Design the body of a robot's elbow: it holds the joint drive crosswise and the arm's tube lengthwise. Distances are from the joint axis, and along it from the arm's middle plane toward the output side.

- Side plates: inner faces 50 each side of the middle.
- Drive: two Ø60 halves clamp on shoulders at 14.6 and 18.6 with eight M3 screws on a 54 mm circle, the first 22.5° from the tube's axis; Ø48 clear through the middle. The motor half is guided to 5.1 and comes in from the other side, through Ø61.
- Tube: end Ø64.5, seated 40 from the joint axis, with a 4 mm dowel at 47, put in from the output side.
- At the other end: a board, 64 x 44, on two M3 screws 54 apart, 32 behind the axis and 15.5 toward the output side; and a screwed cap, thread 86 x 1, its rim at 41.
- Wires pass from the board, beside the drive, into the tube.
- Joint torque up to 54 N m.
- Keep within 85 mm of the joint axis.
- 100 a year.

Tube socket and cap thread share the tube's axis, so the body starts as a turned 6061 cylinder. At Ø90 it leaves 5 mm to each side plate, and 2 mm of wall outside the cap's thread.

Inside, one 14.5 mm web crosses the cylinder, with a milled pocket on each side running through to the tube; that is where the wires go. The pockets leave a 2.75 mm outer wall. They are cut from the open end, with 9.5 mm corners for a long, stout cutter. The web's end also carries the two board screws.

Cross bores then make the drive's seats in the web, with 4 mm between the shoulders. On the output side the wall is opened to Ø60.3.

The tube is bonded into a socket with about 14 mm of full wall. 54 N m / (π x 32.25² x 14) is 1.2 MPa in the glue, a light load for epoxy. The dowel sets the tube's angle.

CAD program (CadQuery, mm):

```python
"""Elbow knuckle. z runs along the tube from the joint axis, y from the arm's middle plane toward the output side.
The drive's own levels count the other way, so those on the output side are negative."""

import math
import cadquery as cq

M3_PITCH, M3_CLEAR = 0.5, 3.4
LEDGE_TAP = 5
TIGHT = 0.02  # grip on dowel pins
BREAK, LEAD_IN = 0.3, 0.5  # lead-in on turned edges; on milled seats
DRIVE_BOARD_HOLES = (54, 31)
SPLINE_TOP = -8.1
PILOT_TOP = SPLINE_TOP + 3  # one bored seat holds both the circular spline and the motor housing
IDLER_OVER = 1
STACK_SCREWS = 8
CARRIER_PLAY = 0.3

# strain wave size 17
OD, PCD, SPLINE, STATOR = 60, 54, 6.5, 48
SEAT = SPLINE_TOP - SPLINE
CARRIER_SEAT, WEB_BACK = SEAT - 4, SEAT - 5
IDLER = OD + IDLER_OVER

PLATE_Y = 50  # inner faces
TUBE_PLAY = 0.1
MIDDLE_TUBE_END_D, TUBE_PIN, TUBE_PIN_L = 64.5, 4, 16  # the ends are turned true; a dowel on the output side clocks and holds each
ELBOW_D, ELBOW_BACK, ELBOW_NOSE, ELBOW_BUTT, ELBOW_PIN, ELBOW_ROUND = 90, 45, 55, 40, 47, 4
KNUCKLE_WALL, KNUCKLE_THREAD_WALL, KNUCKLE_LEDGE, KNUCKLE_POCKET_R = 2.75, 2, -32, 9.5
END_CAP_T = 4


def knuckle_body():
    r, start = ELBOW_D / 2, END_CAP_T - ELBOW_BACK
    thread, socket = r - KNUCKLE_THREAD_WALL, (MIDDLE_TUBE_END_D + TUBE_PLAY) / 2
    return (
        cq.Workplane("XZ")
        .moveTo(0, KNUCKLE_LEDGE)
        .lineTo(thread, KNUCKLE_LEDGE)
        .lineTo(thread, start + BREAK)
        .lineTo(thread + BREAK, start)
        .lineTo(r - BREAK, start)
        .lineTo(r, start + BREAK)
        .lineTo(r, ELBOW_NOSE - ELBOW_ROUND)
        .tangentArcPoint((r - ELBOW_ROUND, ELBOW_NOSE), relative=False)
        .lineTo(socket + 0.5, ELBOW_NOSE)
        .lineTo(socket, ELBOW_NOSE - 0.5)
        .lineTo(socket, ELBOW_BUTT)
        .lineTo(0, ELBOW_BUTT)
        .close()
        .revolve(360, (0, 0), (0, 1))
    )


def knuckle_pocket(y, side):
    """The room on one side of the web, from the web's face at y."""
    r = ELBOW_D / 2 - KNUCKLE_WALL
    x = math.sqrt(r**2 - y**2)
    return (
        cq.Workplane("XY", origin=(0, 0, KNUCKLE_LEDGE))
        .moveTo(-x, y)
        .threePointArc((0, side * r), (x, y))
        .close()
        .extrude(ELBOW_BUTT + 1 - KNUCKLE_LEDGE)
        .edges("|Z")
        .fillet(KNUCKLE_POCKET_R)
    )


def drilled(d, level, depth):
    """A bore on the joint axis, from a level of the drive toward the output side."""
    return cq.Workplane("XZ").workplane(offset=level).circle(d / 2).extrude(-depth)


def ledge_holes(d, depth):
    x, y = DRIVE_BOARD_HOLES[0] / 2, DRIVE_BOARD_HOLES[1] / 2
    return (
        cq.Workplane("XY", origin=(0, 0, KNUCKLE_LEDGE))
        .pushPoints([(x, y), (-x, y)])
        .circle(d / 2)
        .extrude(depth)
    )


knuckle = (
    knuckle_body()
    .cut(knuckle_pocket(-PILOT_TOP, -1))
    .cut(knuckle_pocket(-WEB_BACK, 1))
)

# the seats of the drive in its web, and its way through both walls
lead_in = cq.Solid.makeCone(
    OD / 2 + LEAD_IN, OD / 2, LEAD_IN, pnt=cq.Vector(0, -PILOT_TOP, 0), dir=cq.Vector(0, 1, 0)
)
stack_holes = (
    cq.Workplane("XZ")
    .workplane(offset=SEAT)
    .polarArray(PCD / 2, 180 / STACK_SCREWS, 360, STACK_SCREWS)
    .circle(M3_CLEAR / 2)
    .extrude(CARRIER_SEAT - SEAT)
)
knuckle = (
    knuckle
    .cut(drilled(OD, PILOT_TOP, PILOT_TOP - SEAT))
    .cut(cq.Workplane(obj=lead_in))
    .cut(drilled(STATOR, SEAT, PLATE_Y))
    .cut(stack_holes)
    .cut(drilled(OD, CARRIER_SEAT, CARRIER_SEAT - WEB_BACK))
    .cut(drilled(OD + CARRIER_PLAY, WEB_BACK, PLATE_Y))
    .cut(drilled(IDLER, PLATE_Y, PLATE_Y - PILOT_TOP))
)

# blind threads, with their core holes two pitches deeper
knuckle = (
    knuckle
    .cut(ledge_holes(3, LEDGE_TAP))
    .cut(ledge_holes(3 - M3_PITCH, LEDGE_TAP + 2 * M3_PITCH))
)

tube_pin = (
    cq.Workplane("XZ", origin=(0, ELBOW_D / 2, ELBOW_PIN))
    .circle((TUBE_PIN - TIGHT) / 2)
    .extrude(TUBE_PIN_L + 1)
)

result = knuckle.cut(tube_pin)
```
